Design the shaft that links a motor above a bath to an impeller in the liquid. Heights are below the underside of the floor that the motor stands on.

The motor's shaft is 5 mm in diameter and ends at 28.5 mm in a 0.8 mm chamfer, with a flat 2 mm off its axis over the last 14 mm. A lip seal on it needs the first 4.5 mm free. The plastic impeller's hub is 7 mm long, with a 7 mm bore and a flat 2.9 mm off the axis. Its upper face must stand at 116 mm, to within a few tenths, and an M3 screw with a 9 mm washer holds it from below. The shaft passes a 15 mm hole in the pump's cover at 110 mm. A rubber splash ring with a 9.4 mm bore is stretched on at 13 to 15 mm.

It runs at 3,000 rpm and carries 9 W, in water or glycol from -20 to 100 °C. 1,500 a year.

The torque is only 9 / 314 = 0.03 N m, so length and running true matter more than strength. I turn the shaft from stainless 304, mill one flat and passivate it.

The body is 10 mm in diameter and 111.5 mm long, from just under the lip seal to the impeller's face. A reamed 5 mm socket, 24 mm deep, takes the motor's shaft, which stands on the socket's floor. That sets the impeller's height without any adjusting.

An M3 hole from the side, 16.5 mm below the top, meets the motor shaft's flat near its middle. From that flat to the surface is exactly 3 mm, so a 3 mm set screw ends flush.

Below the shoulder is a spigot of 6.9 mm with a flat 2.85 mm off the axis, which drives the hub. It is 6.7 mm long against the hub's 7, so the washer clamps the hub and not the spigot. An M3 thread in its end takes the screw.

The model, in CadQuery:

```python
"""Pump shaft. z = 0 is the shoulder, 116 mm below the underside of the motor's floor, and z points up.

The constants in _Z are heights above the bench.
"""

import cadquery as cq

THICK = 1.5
PLATE = 2
SQUEEZED = 2
DECK_Z = 448
BRIDGE_Z = DECK_Z + SQUEEZED
PLATE_Z = BRIDGE_Z + PLATE + SQUEEZED
RISER_Z = PLATE_Z + PLATE + SQUEEZED
WELL = RISER_Z + THICK
HANGER_L = 110
SPACER = 16
MOTOR_SHAFT = 46
MOTOR_Z = WELL + SPACER
V_RING = 4.5
PUMP_WALL = 2.5
BACK_VANE_H = 2
VANE_GAP = 1.5
PUMP_Z = RISER_Z - HANGER_L - PUMP_WALL  # underside of the pump's cover
IMPELLER_Z = PUMP_Z - VANE_GAP - BACK_VANE_H
SHAFT_D, SHAFT_L, SET_SCREW = 10, RISER_Z - V_RING - IMPELLER_Z, 95  # from the shoulder
SHAFT_SOCKET = IMPELLER_Z + SHAFT_L - MOTOR_Z + MOTOR_SHAFT  # the motor's shaft stands on its floor, which sets the impeller's height
SPIGOT_D, SPIGOT_L, SPIGOT_FLAT = 6.9, 6.7, 2.85
SHAFT_THREAD = 9

spigot_end = cq.Workplane("XY", origin=(0, 0, -SPIGOT_L))
shaft_top = cq.Workplane("XY", origin=(0, 0, SHAFT_L))

shaft = (
    cq.Workplane("XY")
    .circle(SHAFT_D / 2)
    .extrude(SHAFT_L)
    .union(spigot_end.circle(SPIGOT_D / 2).extrude(SPIGOT_L))
    .cut(spigot_end.center(SPIGOT_FLAT + 2, 0).rect(4, SHAFT_D).extrude(SPIGOT_L))  # drives the impeller
    .cut(spigot_end.circle(1.5).extrude(SHAFT_THREAD))
    .cut(spigot_end.circle(1.25).extrude(SHAFT_THREAD + 2))
    .cut(shaft_top.circle(2.5).extrude(-(SHAFT_SOCKET - 0.5)))  # reamed for the motor's shaft
    .cut(shaft_top.circle(2.4).extrude(-SHAFT_SOCKET))
    .cut(cq.Workplane("YZ", origin=(0, 0, SET_SCREW)).circle(1.5).extrude(SHAFT_D))
)

result = shaft
```
